A cutting table stands on eight levelling screws, and I need the foot that goes on the lower end of each: 240 a year.

The screw is M12 and is locked into the foot with thread locker, so that both turn together. The fitter turns them from the side, at floor level, with an open spanner. With the table at its usual height its underside is 20 mm above the floor and partly covers the foot. The foot must therefore stay below that, with a few millimetres left for lowering.

Table and heaviest sheet weigh about 1100 kg together. On a poor concrete floor one foot may carry twice its share, about 2.7 kN. Slag and water may lie around it.

The spanner has to find a grip in the little height under the table, and the concrete must not be marked. The foot is turned from S235 bar, tapped M12 through, and painted.

A 44 mm disc less the 12 mm bore bears on π(22² - 6²) = 1407 mm². At 2.7 kN that is 1.9 MPa, which is low for concrete.

The foot is 14 mm high, which leaves 6 mm for lowering and up to 14 mm of thread for the screw. The rim is 5 mm thick. Above it the body tapers from 44 to 20 mm, so slag slides off and the thread still has metal round it.

Two flats, 24 mm apart, are milled into the taper from 7 mm above the floor upwards. The spanner rests on the ledge they leave and stays clear of the floor.

The part in CadQuery (millimetres):

```python
"""Jack foot."""

import cadquery as cq

BOTH = (-1, 1)
FOOT_D = 44
FOOT_T = 5
FOOT_BOSS = 20
FOOT_H = 14
FOOT_FLATS, FOOT_FLATS_Z = 24, 7  # for the spanner that levels the table


def make_jack_foot():
    foot = (
        cq.Workplane("XZ")
        .polyline([(6, 0), (FOOT_D / 2, 0), (FOOT_D / 2, FOOT_T), (FOOT_BOSS / 2, FOOT_H), (6, FOOT_H)])
        .close()
        .revolve(360, (0, 0, 0), (0, 1, 0))
    )
    flats = (
        cq.Workplane("XY", origin=(0, 0, FOOT_FLATS_Z))
        .pushPoints([(0, s * (FOOT_FLATS + FOOT_D) / 2) for s in BOTH])
        .rect(2 * FOOT_D, FOOT_D)
        .extrude(FOOT_H - FOOT_FLATS_Z)
    )
    return foot.cut(flats)


result = make_jack_foot()
```
